A bath pump hangs below the sheet floor of its drive head, so that its motor stays dry. Three equal supports hold the pump's cover plate at a fixed distance under that floor. Design the support.

- Distance from the underside of the floor to the top of the plate: 100 mm.
- The supports stand 120° apart on a circle of 43.5 mm radius round the shaft. The plate's edge is at 48.5 mm and may not be overhung.
- From above, an M4 × 8 screw comes through 1.2 mm of sheet. From below, another comes through 3 mm of plate and pump housing. Both pass 4.8 mm holes.
- The impeller turns 2 mm under the plate, which must therefore hang parallel to the floor.
- Drive: 45 W at 3,000 rpm. The plate and housing weigh about 2 N.
- Immersed in water, glycol or silicone oil, -30 to 200 °C.
- 6,000 a year, three per bath.

Stiffness and equal length matter here, because the running forces are tiny. Full motor torque is 45 / 314 = 0.14 N·m. Shared by three posts at 43.5 mm, that is 1.1 N sideways on each. An 8 mm round bar bends less than 0.01 mm under it, even as a plain cantilever 100 mm long.

The post is bright bar in 303 stainless, which resists the bath liquids and cuts freely. It is faced to 100 mm and tapped at both ends on the lathe, then tumbled and passivated. The bar's own surface serves as the outside, so there is no other turning. Equal lengths keep the plate parallel and the impeller's gap even.

The 8 mm diameter leaves a seat 1.6 mm wide round each 4.8 mm hole, and stays 1 mm inside the plate's edge.

The M4 threads are 9 mm deep. The upper screw enters 6.8 mm and the lower one 5 mm, so neither bottoms. The drilled hole goes on to 12 mm to give the tap its run-out.

The model, in FreeCAD:

```python
"""Pump post."""

import FreeCAD as App
import Part
from FreeCAD import Vector

Z = Vector(0, 0, 1)
DECK_Z = 492
PLATE_Z = 390
PLATE_T = 2
POST_D, POST_L, TAP_DEPTH, DRILL_DEPTH = 8, DECK_Z - PLATE_Z - PLATE_T, 9, 12


def tapped_end(shape, at, way):
    drill = Part.makeCylinder(3.3 / 2, DRILL_DEPTH, at, way)
    tap = Part.makeCylinder(4 / 2, TAP_DEPTH, at, way)
    return shape.cut(drill).cut(tap)


p = Part.makeCylinder(POST_D / 2, POST_L)
p = tapped_end(p, Vector(0, 0, 0), Z)
p = tapped_end(p, Vector(0, 0, POST_L), Vector(0, 0, -1))

result = p
Part.show(result)
```
